This is the lower half of a pool robot's sealed motor housing. Datum: middle of the housing, z up from its lowest point, sizes in mm.
- Pump motor, upright at (0, -24): 50 across, from z 5.5 up, with brush holders reaching 35.5 each side in x at z 15 to 23. It hangs from the lid.
- Drive cartridge along x at y 4, z 49: spigot 38.8 across, O-ring of 2.5 cord, flange face at x 113.5. Its motor, 36 across, reaches in to x 19.5.
- Lid: 175 x 116 oval, seated at z 80. Its spigot, 5.2 inside the edge, carries an O-ring of 3 cord. Its underside is at z 81.5.
- Robot: sockets for 9 mm pegs at (±73, 5), down to z 1; screws at (±68.75, -44), seated at z 41.
- Circuit board at z 40.5 on four screws.
- Four clips, 16 wide, hold the lid, with an end latch at the -x end, bowed round the power cable, and a yoke latch that swings on 4.6 mm pins on the neck at x 90.5. Two more clips, above and below the neck, hold the drive's flange, and two keys 4.4 wide stop it from turning.
- Stud through the floor at (-48, -5): head 16 across flats, seated at z 29.5, shoulder 10 across, O-ring of 1.5 cord. A heat bridge from the board is screwed to it, and located by a 3 mm peg.
- Rear plate, 25 x 13, outside on the rear wall: M3 screw at x 0, z 66.5, with an O-ring of 1 cord under the plate and a nut inside.
- Water at 0.5 bar outside, with chlorine and salt.
- 200,000 a year.

Bays, well, neck and pegs in one leakproof piece mean injection moulding. I use ABS with 2.5 mm walls, since its low, even shrinkage keeps the oval sealing face true. Slides form the neck and its bore.

The well follows the pump motor with 2 to 3 mm all round, and a hollow rib each side takes the brush holders. The lid's ring gets a 2.4 mm gap, 20% squeeze. It also pushes the long sides outward, so a 1.8 mm tongue on the rim hooks into the lid.

The neck is 44 mm across. Its O-ring gland, 42.8 mm across, would leave only 0.6 mm of wall, so a 47.4 mm collar surrounds it and leaves 2.3 mm.

At 0.5 bar the lid is pressed down with about 800 N. Behind the pump the well's wall therefore runs up to 0.1 mm below the lid and props it. The pegs are cored, to avoid sinks, and taper to 9 mm at their tips.

CAD program (FreeCAD, mm):

```python
"""Tub."""

from math import atan2, copysign, cos, degrees, pi, radians, sin, sqrt, tan
import FreeCAD as App
import Part
from FreeCAD import Vector

WALL = 2.5
DRAFT = 1
FINE_DRAFT = 0.6
SHUT_DRAFT = 3  # of edges along which the mould's halves shut on each other
ROOT_R = 0.8
CORNER_R = WALL / 2
M3_CORED = 3.3
PILOT = 2.3  # for 2.9 mm thread-forming screws
PUMP_Y = -24
DRIVE_Y, DRIVE_Z = 4, 49
RIM_A, RIM_B = 87.5, 58
FLOOR_Z, SHELF_Z, BAND_Z, RIM_Z, LID_Z = 26, 59.5, 72.5, 80, 84
BAND, EDGE_R = 2.5, 2.8
REAR_Y, REAR_Z, STEP_Z, SLOPE_Y = 50, 44.5, 52.5, 19
BAY_R = 23
WELL_R, WELL_EDGE, WELL_DRAFT = 29.4, 3, 2
RIB_X, RIB_W, RIB_Z = 40, 14, 7.5
POST_X, POST_Y, POST_D, POST_Z = 73, 5, 9, 1
BRACKET_X, BRACKET_W, BRACKET_Y, BRACKET_Z, BRACKET_LIP = 62, 13.5, -53, 41, 7
HOOK_DY, HOOK_W, HOOK_X, HOOK_Z, HOOK_R = 18.5, 3, -94, 74, 9
LID_GLAND = 2.4
LID_GLAND_H = 4.8
SPIGOT_IN = 5.2
GLAND_IN = SPIGOT_IN - LID_GLAND
TONGUE_IN = 1.3
TONGUE_H = 1.8
TONGUE_TAPER = 5
PROP_R, PROP_T, PROP_ANGLE = 28.2, 1.4, 40  # at its top
NECK_R, NECK_END = 22, 113.5
COLLAR_R, COLLAR_X = 23.7, 104
FLANGE_SPIGOT_R = NECK_R - WALL - 0.1
YOKE_X = 90.5
YOKE_PIN_D = 4.6
YOKE_R = 26
KEY_W, KEY_R = 4.4, 27
FLANGE_T = 3
DRIVE_GLAND = 2
DRIVE_GLAND_L = 4.2
CLIP_ANGLE = 54
CLIP_OFF, CLIP_Z = 2.3, 66.8
BEAD_R = 1.5
BEAD_U = 4
CHEEK_IN, CHEEK_OUT = 8.3, 10.3
NECK_CLIP_X, NECK_CLIP_R = 99.5, 28.2
LATCH_DROP = 38
STUD_XY = (-48, -5)
ELECTRODE_W = 25
ELECTRODE_H = 13
ELECTRODE_Y = 55
ELECTRODE_Z = 66.5
UNDER_Z = LID_Z - WALL
BOARD_Z = 40.5
BOARD_SCREWS = [(-70, -13), (-62, 22), (-29, 1), (15, 22)]
SEAT_Z, CRADLE_X = 29.5, 58
STUD_FLATS = 16
STUD_HEAD = 2.5
STUD_SHOULDER_D = 10
STUD_GLAND = 1.2
STUD_GLAND_H = 2.1
SINK_Z = SEAT_Z + STUD_HEAD
SINK_T = 1.5
SINK_PEG = (-6.5, -10.5)
DRIVE_MOTOR_D = 36


def plane(origin, x_dir, z_dir):
    """A placement whose x and z axes point along x_dir and z_dir."""
    x, z = Vector(x_dir), Vector(z_dir)
    return App.Placement(Vector(origin), App.Rotation(x, z.cross(x), z, "ZXY"))


XY = App.Placement()
XZ = plane((0, 0, 0), (1, 0, 0), (0, -1, 0))
YZ = plane((0, 0, 0), (0, 1, 0), (1, 0, 0))
PUMP_AXIS = App.Placement(Vector(0, PUMP_Y, 0), App.Rotation())
DRIVE_AXIS = plane((0, DRIVE_Y, DRIVE_Z), (0, 1, 0), (1, 0, 0))


def lean(height, draft=DRAFT):
    return abs(height) * tan(radians(draft))


def outline(corners, on=XY, z=0, inset=0):
    """A wire through corners (u, v) or (u, v, radius), at height z on a plane, drawn in by inset."""
    points = [Vector(c[0], c[1], 0) for c in corners]
    hand = copysign(1, sum(a.cross(b).z for a, b in zip(points, points[1:] + points[:1])))
    ends, edges = [], []
    for k, corner in enumerate(corners):
        a = (points[k] - points[k - 1]).normalize()
        b = (points[(k + 1) % len(points)] - points[k]).normalize()
        turn = atan2(a.cross(b).z, a.dot(b))
        left = Vector(-(a + b).y, (a + b).x, 0).normalize()
        point = points[k] + left * (hand * inset / cos(turn / 2))
        if len(corner) == 2:
            ends.append((point,))
            continue
        r = max(corner[2] - inset * hand * copysign(1, turn), 0.1)
        run = r * abs(tan(turn / 2))
        ends.append((point - a * run, point + left * copysign(r / cos(turn / 2) - r, turn), point + b * run))
    ends = [[on.multVec(p + Vector(0, 0, z)) for p in end] for end in ends]
    for here, after in zip(ends, ends[1:] + ends[:1]):
        if len(here) == 3:
            edges.append(Part.Arc(*here).toShape())
        if (after[0] - here[-1]).Length > 1e-6:
            edges.append(Part.LineSegment(here[-1], after[0]).toShape())
    return Part.Wire(edges)


def rect(u0, u1, v0, v1, *radius):
    return [(u0, v0, *radius), (u1, v0, *radius), (u1, v1, *radius), (u0, v1, *radius)]


def six_corners(flats):
    return [(flats / sqrt(3) * cos(k * pi / 3), flats / sqrt(3) * sin(k * pi / 3)) for k in range(6)]


def at(x, y, z=0, turn=0):
    return App.Placement(Vector(x, y, z), App.Rotation(Vector(0, 0, 1), turn))


def upright(on):
    """The plane through a place's x and z."""
    return on * App.Placement(Vector(), App.Rotation(Vector(1, 0, 0), 90))


def joined(shape, parts):
    for part in parts:
        shape = shape.fuse(part)
    return shape


def cleared(shape, tools):
    for tool in tools:
        shape = shape.cut(tool)
    return shape


def prism(corners, z0, z1, on=XY, inset=0):
    return Part.Face(outline(corners, on, z0, inset)).extrude(on.Rotation.multVec(Vector(0, 0, z1 - z0)))


def drafted(corners, z0, z1, on=XY, draft=DRAFT, inset=0):
    """An extrusion that narrows from z0 to z1, or widens if the draft is negative."""
    return Part.makeLoft([outline(corners, on, z0, inset), outline(corners, on, z1, inset + lean(z1 - z0, draft))], True, True)


def two_sided(corners, half, on=XY, draft=FINE_DRAFT):
    """An extrusion with draft both ways from the parting in its middle."""
    return Part.makeLoft([outline(corners, on, z, lean(z, draft)) for z in (-half, 0, half)], True, True)


def turned(corners, on=XY):
    """A revolve of (radius, height) corners about the plane's normal."""
    return Part.Face(outline(corners, upright(on))).revolve(on.Base, on.Rotation.multVec(Vector(0, 0, 1)), 360)


def peg(d, z0, z1, on=XY, draft=DRAFT, lead=0, mouth=0):
    """A round boss or cored hole, d across at z0; lead chamfers a boss's tip, mouth a hole's mouth."""
    r, tip = d / 2, d / 2 - lean(z1 - z0, draft)
    side = [(r, z0), (tip, z1)]
    if lead:
        side = [(r, z0), (tip, z1 - copysign(lead, z1 - z0)), (tip - lead, z1)]
    if mouth:
        side = [(r + mouth, z0), (r, z0 + copysign(mouth, z1 - z0)), (tip, z1)]
    return turned([(0, z0), *side, (0, z1)], on)


def post(d, base, tip, on, lead=0.3):
    """A drafted post that stands on a face at base, with a radius at its root."""
    r, way = d / 2, copysign(1, tip - base)
    top, sunk = r - lean(tip - base, FINE_DRAFT), base - way * 1.5
    return turned([(0, sunk), (r + ROOT_R + 0.1, sunk), (r + ROOT_R, base - way * 0.1), (r, base + way * 0.2, ROOT_R), (top, tip - way * lead), (top - lead, tip), (0, tip)], on)


def oval(*levels):
    """A loft through the rim's ellipse at levels (z, inset)."""
    wires = [Part.Wire([Part.Ellipse(Vector(0, 0, z), RIM_A - inset, RIM_B - inset).toShape()]) for z, inset in levels]
    return Part.makeLoft(wires, True, True)


def rim_place(angle):
    """A place on the rim: x points outward, y along the rim."""
    c, s = cos(radians(angle)), sin(radians(angle))
    return at(RIM_A * c, RIM_B * s, 0, degrees(atan2(s / RIM_B, c / RIM_A)))


CLIP_PLACES = [rim_place(end + side * CLIP_ANGLE) for end in (180, 0) for side in (1, -1)]
LATCH_PLACE = at(-RIM_A, DRIVE_Y, -LATCH_DROP, 180)


def bay_section(side):
    """The tub's section (y, z): square in front at the end away from the drive, round the gearmotor at the drive end."""
    front, corner = (PUMP_Y, 4) if side < 0 else (DRIVE_Y - BAY_R, BAY_R)
    return [(-70, 95), (-70, SHELF_Z), (front - lean(SHELF_Z - FLOOR_Z), SHELF_Z, CORNER_R), (front, FLOOR_Z, corner), (SLOPE_Y, FLOOR_Z, 20),
            (REAR_Y, REAR_Z, 3.5), (REAR_Y + 0.1, STEP_Z, 1.5), (70, STEP_Z + 7), (70, 95)]


def hull(inset, top, radius=0):
    """The oval body with its shelf, bays and sloping rear floor, and a radius where these meet its wall."""
    bays = prism(bay_section(-1), -100, 0, YZ, inset).fuse(prism(bay_section(1), 0, 100, YZ, inset)).removeSplitter()
    body = bays.common(oval(*[(z, BAND + inset + (BAND_Z - z) * tan(radians(DRAFT))) for z in (20, top)]))
    if radius:
        curves = [e for e in body.Edges if isinstance(e.Curve, Part.BSplineCurve)]
        body = body.makeFillet(radius, [e for e in curves if all(v.Z < SHELF_Z + inset + 0.01 for v in e.Vertexes)])
    return body


def bracket_plan(side):
    x0, x1 = side * BRACKET_X, side * (BRACKET_X + BRACKET_W)
    return [(x0, BRACKET_Y), (x1, BRACKET_Y + 4), (x1, -12), (x0, -12)]


def beyond_rim(side):
    """The room round a bracket that the rim doesn't shade."""
    plan = [(side * 56, -46.9), (side * 80, -26.5), (side * 80, -60), (side * 56, -60)]
    return drafted(plan, RIM_Z, BRACKET_Z - 2, draft=SHUT_DRAFT, inset=-lean(RIM_Z - BAND_Z, SHUT_DRAFT))


def bracket_pocket(side):
    """The room over a bracket's foot, lip, gusset and web."""
    x0, x1, lip = BRACKET_X, BRACKET_X + BRACKET_W, BRACKET_Z + BRACKET_LIP
    pocket = joined(drafted(bracket_plan(side), BRACKET_Z + WALL, RIM_Z, draft=-2 * DRAFT, inset=WALL), [
        prism([(-60, lip), (BRACKET_Y + 4, lip), (-28, lip + 14), (-28, RIM_Z), (-60, RIM_Z)], side * (x0 + WALL + 0.5), side * (x1 + 4), YZ),
        prism([(-60, lip), (BRACKET_Y - 0.2, lip), (-47, BAND_Z), (-47, RIM_Z), (-60, RIM_Z)], side * (x0 - 4), side * (x0 + WALL + 0.5), YZ),
    ])
    return pocket.common(beyond_rim(side))


def bracket(side):
    """A mounting foot between a tall web and a gusset."""
    x0, x1, lip = BRACKET_X, BRACKET_X + BRACKET_W, BRACKET_Z + BRACKET_LIP
    # open under the rim
    window = drafted(rect(side * (x0 + WALL), side * (x1 - WALL), -45, -5), BRACKET_Z - 1, RIM_Z, draft=FINE_DRAFT).cut(beyond_rim(side))
    foot = drafted(bracket_plan(side), BRACKET_Z, BAND_Z, draft=-FINE_DRAFT)
    return cleared(foot, [bracket_pocket(side), window, peg(4.5, BRACKET_Z, lip, at(side * (x0 + BRACKET_W / 2), -44))])


HOOK_PROFILE = [(-76, HOOK_Z), (HOOK_X, HOOK_Z, HOOK_R), (HOOK_X + 0.3, 54, 1.5), (-89, 54, 1), (-87.8, 60), (-85.3, 63, 3), (-84.5, 67.5, 3), (-76, 67.5)]


def cable_hook(y):
    """One of the two fingers beside the end latch that guide the cable."""
    finger = drafted(rect(-110, -70, y - HOOK_W / 2, y + HOOK_W / 2), RIM_Z, 50, draft=FINE_DRAFT, inset=-lean(RIM_Z - HOOK_Z, FINE_DRAFT))
    return prism(HOOK_PROFILE, -50, 50, XZ).common(finger)


def clip_lug(on, rib=True):
    """A ledge with a bead for a clip's hook, between two cheeks."""
    bead_n, bead_z, r = CLIP_OFF - BEAD_R, CLIP_Z + BEAD_U, BEAD_R - 0.05
    ledge = [(-6, bead_z + 0.8), (bead_n - r, bead_z + 0.8), (bead_n - r, bead_z - r, r), (bead_n + r, bead_z - r, r), (bead_n + r, BAND_Z + 1), (-6, BAND_Z + 1.15)]
    parts = [prism(ledge, -CHEEK_IN - 0.5, CHEEK_IN + 0.5, upright(on))]
    for side in (-1, 1):
        cheek = [(-6, BAND_Z - 2.9), (4, BAND_Z - 2.8, 2.5), (4, BAND_Z + 2.8, 2.5), (-6, BAND_Z + 2.9)]
        parts.append(prism(cheek, side * CHEEK_IN, side * CHEEK_OUT, upright(on)))
    if rib:
        parts.append(drafted(rect(-4, 2.2, -0.7, 0.7), BAND_Z, CLIP_Z + 1, on))
    return parts


def neck_lug(side):
    """The ledge, bead and cheeks for a clip on top of the neck or under it."""
    on = plane(DRIVE_AXIS.Base, (1, 0, 0), (0, -side, 0))
    across = on * plane((0, 0, 0), (0, 0, 1), (-1, 0, 0))
    x, v, r = NECK_CLIP_X + BEAD_U, NECK_CLIP_R - BEAD_R, BEAD_R - 0.05
    parts = [two_sided([(x + 0.8, 18), (x + 0.8, v - r), (x - r, v - r, r), (x - r, v + r, r), (x + 3.4, v + r), (x + 3.6, 18)], CHEEK_OUT - 0.3, on)]
    for way in (-1, 1):
        cheek = prism([(x + 0.9, 18), (x + 0.9, 30.5, 1.5), (x + 7, 30.5, 2), (x + 7, 18)], way * (CHEEK_IN - 1), way * CHEEK_OUT, on)
        parts.append(cheek.common(prism([(way * (CHEEK_IN - 0.1), 17), (way * (CHEEK_IN + 0.1), 31), (way * 12, 31), (way * 12, 17)], -x - 8, -x, across)))
    return parts


def neck_pad():
    """The width over which the rim's band runs down to the neck."""
    half = NECK_R + 0.5
    return prism([(DRIVE_Y - half, DRIVE_Z), (DRIVE_Y + half, DRIVE_Z), (DRIVE_Y + half + lean(30, SHUT_DRAFT), DRIVE_Z + 30), (DRIVE_Y - half - lean(30, SHUT_DRAFT), DRIVE_Z + 30)], 66, 100, YZ)


def neck_bore():
    r, x = NECK_R - WALL, NECK_END - DRIVE_GLAND_L
    gland = FLANGE_SPIGOT_R + DRIVE_GLAND
    return turned([(0, 70), (r - lean(x - 70, FINE_DRAFT), 70), (r, x), (gland, x), (gland + 0.02, NECK_END - 1), (gland + 0.55, NECK_END), (0, NECK_END)], DRIVE_AXIS)


ELECTRODE_AXIS = plane((0, 0, ELECTRODE_Z), (-1, 0, 0), (0, 1, 0))
ELECTRODE_NUT_Y = 52


def electrode_hole():
    return peg(M3_CORED, ELECTRODE_Y, ELECTRODE_NUT_Y - 1, ELECTRODE_AXIS)


def make_tub():
    """The dry room: an oval box with the pump's well below and the drive's neck at one end."""
    band = prism(rect(-100, 100, -70, 70), BAND_Z, RIM_Z).fuse(neck_pad())
    band = band.common(oval(*[(z, (z - BAND_Z) * tan(radians(FINE_DRAFT))) for z in (40, 85)]))
    tub = hull(0, BAND_Z + 1, EDGE_R).fuse(band)
    # Flat facet along the step in the rear wall
    tub = tub.cut(prism([(REAR_Y - 0.45, REAR_Z - 3), (REAR_Y - 0.3, STEP_Z - 0.3), (REAR_Y + 3, STEP_Z), (REAR_Y + 3, REAR_Z - 3)], -50, 50, YZ))
    # The tongue by which the lid's edge holds the rim in against the O-ring
    tub = tub.fuse(oval((RIM_Z, TONGUE_IN), (RIM_Z + TONGUE_H, TONGUE_IN + lean(TONGUE_H, TONGUE_TAPER))))
    # Pump well, with a hollow rib each side for the motor's brush holders
    well = turned([(0, 0), (WELL_R, 0, WELL_EDGE), (WELL_R + lean(BAND_Z + 0.5, WELL_DRAFT), BAND_Z + 0.5), (0, BAND_Z + 0.5)], PUMP_AXIS)
    ribs = drafted(rect(-RIB_X, RIB_X, -RIB_W / 2, RIB_W / 2, 2.5), RIB_Z, SHELF_Z + 2, PUMP_AXIS, -FINE_DRAFT)
    ribs = ribs.makeFillet(2, [e for e in ribs.Edges if e.CenterOfMass.z < RIB_Z + 0.01])
    tub = joined(tub, [well, ribs])
    # Drive neck with its collar, keys, yoke pins and clip lugs
    tub = tub.fuse(turned([(0, 72), (NECK_R, 72), (NECK_R, COLLAR_X - 0.3), (COLLAR_R, COLLAR_X), (COLLAR_R, NECK_END), (0, NECK_END)], DRIVE_AXIS))
    for side in (-1, 1):
        outward = plane(DRIVE_AXIS.Base, (1, 0, 0), (0, side, 0))
        yoke = plane((YOKE_X, DRIVE_Y, DRIVE_Z), (1, 0, 0), (0, side, 0))
        tub = joined(tub, [
            peg(YOKE_PIN_D + 0.1, NECK_R - 1, YOKE_R, yoke, FINE_DRAFT, lead=0.6),
            drafted(rect(COLLAR_X + 3, NECK_END + FLANGE_T - 0.5, -KEY_W / 2, KEY_W / 2, 0.6), COLLAR_R - 0.7, KEY_R, outward),
            *neck_lug(side),
            bracket(side),
            post(POST_D + 0.5, FLOOR_Z, POST_Z, at(side * POST_X, POST_Y)),
            cable_hook(DRIVE_Y + side * HOOK_DY),
        ])
    for place in CLIP_PLACES:
        tub = joined(tub, clip_lug(place))
    tub = joined(tub, clip_lug(LATCH_PLACE, rib=False))
    tub = tub.fuse(drafted(rect(51, 67, DRIVE_Y - 1, DRIVE_Y + 1), 83.5, 88, plane((0, 0, 0), (0, 0, 1), (-1, 0, 0))))
    # The dry room
    tub = cleared(tub, [
        hull(WALL, RIM_Z + 1, CORNER_R),
        turned([(0, WALL), (WELL_R - WALL, WALL, 1), (WELL_R - WALL + lean(SHELF_Z, WELL_DRAFT - 0.5), SHELF_Z + 5), (0, SHELF_Z + 5)], PUMP_AXIS),
        drafted(rect(-RIB_X, RIB_X, -RIB_W / 2, RIB_W / 2, 3.5), RIB_Z + WALL, SHELF_Z + 5, PUMP_AXIS, -FINE_DRAFT, WALL),
        drafted(rect(20, RIB_X - 4, PUMP_Y, -8), DRIVE_Z, SHELF_Z + 5, draft=-DRAFT),
        oval((RIM_Z - LID_GLAND_H, GLAND_IN + 0.03), (RIM_Z + 0.6, GLAND_IN - 0.03), (RIM_Z + TONGUE_H, GLAND_IN - 0.55)),
        neck_bore(),
        *[peg(4.6, POST_Z, FLOOR_Z - 0.5, at(side * POST_X, POST_Y)) for side in (-1, 1)],
    ])
    # The well's rear wall runs on up to the lid, and props it against the water's pressure
    foot, top = FLOOR_Z + 1, UNDER_Z - 0.1
    flare, x, y = lean(top - foot, FINE_DRAFT), 40 * sin(radians(PROP_ANGLE)), 40 * cos(radians(PROP_ANGLE))
    prop = turned([(PROP_R - flare, foot), (PROP_R + PROP_T + flare, foot), (PROP_R + PROP_T, top), (PROP_R, top)], PUMP_AXIS)
    prop = prop.common(drafted([(0, 0), (x, y), (x, 40), (-x, 40), (-x, y)], foot, top, PUMP_AXIS, FINE_DRAFT))
    tub = tub.fuse(prop)
    # Cradle for the drive motor, and board bosses
    cradle = drafted(rect(CRADLE_X - 1, CRADLE_X + 1, DRIVE_Y - 21, DRIVE_Y + 18), FLOOR_Z, DRIVE_Z - 6)
    cradle = cradle.cut(peg(DRIVE_MOTOR_D + 0.3, CRADLE_X + 2, CRADLE_X - 2, DRIVE_AXIS, 0, mouth=1.7))
    bosses = [peg(6.6, FLOOR_Z, BOARD_Z, at(x, y)) for x, y in BOARD_SCREWS]
    room = hull(WALL / 2, RIM_Z)
    tub = joined(tub, [part.common(room) for part in [cradle, *bosses]])
    tub = cleared(tub, [peg(PILOT, BOARD_Z, BOARD_Z - 8.6, at(x, y), FINE_DRAFT, mouth=0.4) for x, y in BOARD_SCREWS])
    # Hexagon pocket and gland for the stud, and the peg that locates the heat bridge
    stud = at(*STUD_XY)
    tub = joined(tub, [
        peg(STUD_FLATS + 6.5, FLOOR_Z + 2, SINK_Z - 0.5, stud),
        peg(3, FLOOR_Z + 2, SINK_Z + SINK_T + 0.5, at(STUD_XY[0] + SINK_PEG[0], STUD_XY[1] + SINK_PEG[1]), lead=0.3),
    ])
    tub = cleared(tub, [
        drafted(six_corners(STUD_FLATS + 0.2), SEAT_Z, SINK_Z, stud, -DRAFT),
        peg(STUD_SHOULDER_D + 2 * STUD_GLAND, SEAT_Z, SEAT_Z - STUD_GLAND_H, stud, FINE_DRAFT, mouth=0.3),
        peg(STUD_SHOULDER_D + 0.25, FLOOR_Z, SEAT_Z, stud),
    ])
    # Seat of the rear plate, its gland, and the pad for its nut
    tub = tub.fuse(drafted(rect(-5, 5, ELECTRODE_NUT_Y - 0.15, ELECTRODE_Y - 1), STEP_Z + 3, ELECTRODE_Z + 4.5, draft=FINE_DRAFT))
    tub = cleared(tub, [
        prism(rect(-ELECTRODE_W / 2 - 0.3, ELECTRODE_W / 2 + 0.3, -ELECTRODE_H + 5.2, BAND_Z - ELECTRODE_Z - 0.2), ELECTRODE_Y, RIM_B, ELECTRODE_AXIS),
        peg(5.8, ELECTRODE_Y, ELECTRODE_Y - 0.78, ELECTRODE_AXIS),
        electrode_hole(),
    ])
    return tub.removeSplitter()


result = make_tub()
Part.show(result)
```
